- Passes the force of a centring spring to a sliding rack, which brings a switch's lever back to 0.
- Datum: the plunger's axis, at the face that meets the rack.
- Spring: 12 outside, 9 bore, 2.17 N/mm. It is 65.4 long and presses with 62 N at rest; after the full stroke of 23.6 mm it is 41.8 long and presses with 113 N.
- Rack: a flat steel shoulder that covers the face only from 1.2 mm below the axis downward, so it pushes off centre.
- Fixed rib: covers the face from 0.8 mm below the axis upward. At rest the plunger must sit on it, so that the spring no longer pushes the rack.
- Channel: about 12.4 square, plastic on three sides, steel on the fourth.
- It slides at every switching, with grease from assembly only.
- 20,000 a year.

Sliding on plastic and steel with little grease suits acetal, which has low friction. It is injection moulded in one piece.

The head is a disc 12 mm across, as large as the spring, so it takes the whole end coil and still runs free in the channel. That width also gives both the fixed rib and the rack's shoulder a face to bear on. The shoulder touches about 42 mm² of it: 113/42 = 2.7 MPa, which is light for acetal. The head is 3 thick.

The rack pushes about 3 mm off the axis, so a bare disc could lean in the channel. A stem 24 long stands in the spring and keeps the head square. It is 8.7 across at the head, 0.3 less than the bore, and tapers by the 0.5° of draft. With the head it measures 27, well short of the 41.8 left at full stroke.

A blind hole, 4.8 at its mouth, cores the stem to walls of about 2 mm, so that it cools evenly.

CAD program (OpenSCAD, mm):

```openscad
// Plunger. With the lever at 0 its head rests on the fixed rib, which takes the spring's force off the rack.

$fn = 96;

DRAFT = 0.5;
PLUNGER_HEAD = 3;
PLUNGER_L = 27;

// Centring spring
wire = 1.5;
outer = 12;

eps = 0.01;

// Drafted boss or cored hole, d across at z0, narrowing towards z1.
// It starts a little before z0, by over, along the same taper.
module rounds(d, z0, z1, over = 0) {
    h = abs(z1 - z0);
    translate([0, 0, z0])
        rotate([z1 < z0 ? 180 : 0, 0, 0])
            translate([0, 0, -over])
                cylinder(h = h + over,
                         r1 = d / 2 + over * tan(DRAFT),
                         r2 = d / 2 - h * tan(DRAFT));
}

difference() {
    union() {
        rounds(outer, 0, PLUNGER_HEAD);
        rounds(outer - 2 * wire - 0.3, PLUNGER_HEAD, PLUNGER_L, eps);
    }
    rounds(4.8, PLUNGER_L, PLUNGER_HEAD, eps);
}
```
